Three of these hang under a surveying instrument's base and lock it into its tribrach.

- Datum: the base's flat underside; depths run down from it.
- The base has an M5 hole, threaded 7.5 mm deep.
- The stud passes a 10.1 mm bore in the tribrach, 6.2 mm long.
- Below that turns a lock plate, 2.5 mm thick. Its hole is 10.6 mm wide when open. Shut, one edge bears 3.5 mm from the stud's axis, with the plate's underside 9.2 mm down.
- Turning the plate must lift it by 0.45 mm against its springs. A hard pull lifts it 0.5 mm more.
- A cover's floor lies 12.5 mm down.
- Load: up to 70 N on each stud when locked, and up to 140 N on one in a snatch at the instrument's handle, through that one edge.
- Wet, gritty, -20 to +50 °C. 9,000 a year.

The plate needs a ramp to climb, so the stud ends in a head whose upper side is a cone, rising 0.6 mm for each millimetre toward the axis. The plate's edge rides up it as the hole closes in.

Above the cone is a 6 mm neck, which reaches up to 6.1 mm below the base, so the plate can make its extra lift. The shank and head are 10 mm across, to pass the 10.1 mm bore and the open hole. The tip is coned to find its way in and ends 12 mm down, clear of the cover.

The load is off centre and the cone also pushes sideways. The bending at the base is 140 × (3.5 + 0.6 × 9.2) = 1,263 N mm. The tightened shoulder bears it with 1,263/4.7 = 270 N of clamping beyond the pull itself, which an M5 thread gives easily. Stainless 303 resists rust and turns cleanly from bar.

A 3 mm cross hole takes a pin for screwing the stud in.

The part in CadQuery (millimetres):

```python
"""Base stud, tip down. The base's underside, from which the brief's depths run, is at z = 44."""

import cadquery as cq

SEAT_Z = 44

CHAMFER = 0.3
STUD_D = 10
STUD_NECK = 6
LOCK_Z = 34.8
LOCK = 2.5
STUD_CONE = 0.6
STUD_GRIP = 3.5
LOCK_FLOAT = 0.5
LOCK_TOP = LOCK_Z + LOCK
STUD_RIM, STUD_THROAT = (LOCK_Z + (STUD_GRIP - d / 2) * STUD_CONE for d in (STUD_D, STUD_NECK))
NECK_TOP = LOCK_TOP + LOCK_FLOAT + 0.1

# (diameter, z) along the stepped profile, with its outer corners chamfered
outside = [
    (0, 32),
    (8, 32),
    (STUD_D, 33),
    (STUD_D, STUD_RIM),
    (STUD_NECK, STUD_THROAT),
    (STUD_NECK, NECK_TOP),
    (STUD_D - 2 * CHAMFER, NECK_TOP),
    (STUD_D, NECK_TOP + CHAMFER),
    (STUD_D, SEAT_Z - CHAMFER),
    (STUD_D - 2 * CHAMFER, SEAT_Z),
    (3.8, SEAT_Z),
    (3.8, SEAT_Z + 1.6),
    (5 - 2 * CHAMFER, SEAT_Z + 1.6),
    (5, SEAT_Z + 1.6 + CHAMFER),
    (5, SEAT_Z + 7 - CHAMFER),
    (5 - 2 * CHAMFER, SEAT_Z + 7),
    (0, SEAT_Z + 7),
]

stud = (
    cq.Workplane("XZ")
    .polyline([(d / 2, z) for d, z in outside])
    .close()
    .revolve(360, (0, 0), (0, 1))
)

# for the pin that screws the stud in
tommy_hole = (
    cq.Workplane("YZ", origin=(0, 0, SEAT_Z - 3.2))
    .circle(3 / 2)
    .extrude(STUD_D, both=True)
)

result = stud.cut(tommy_hole)
```
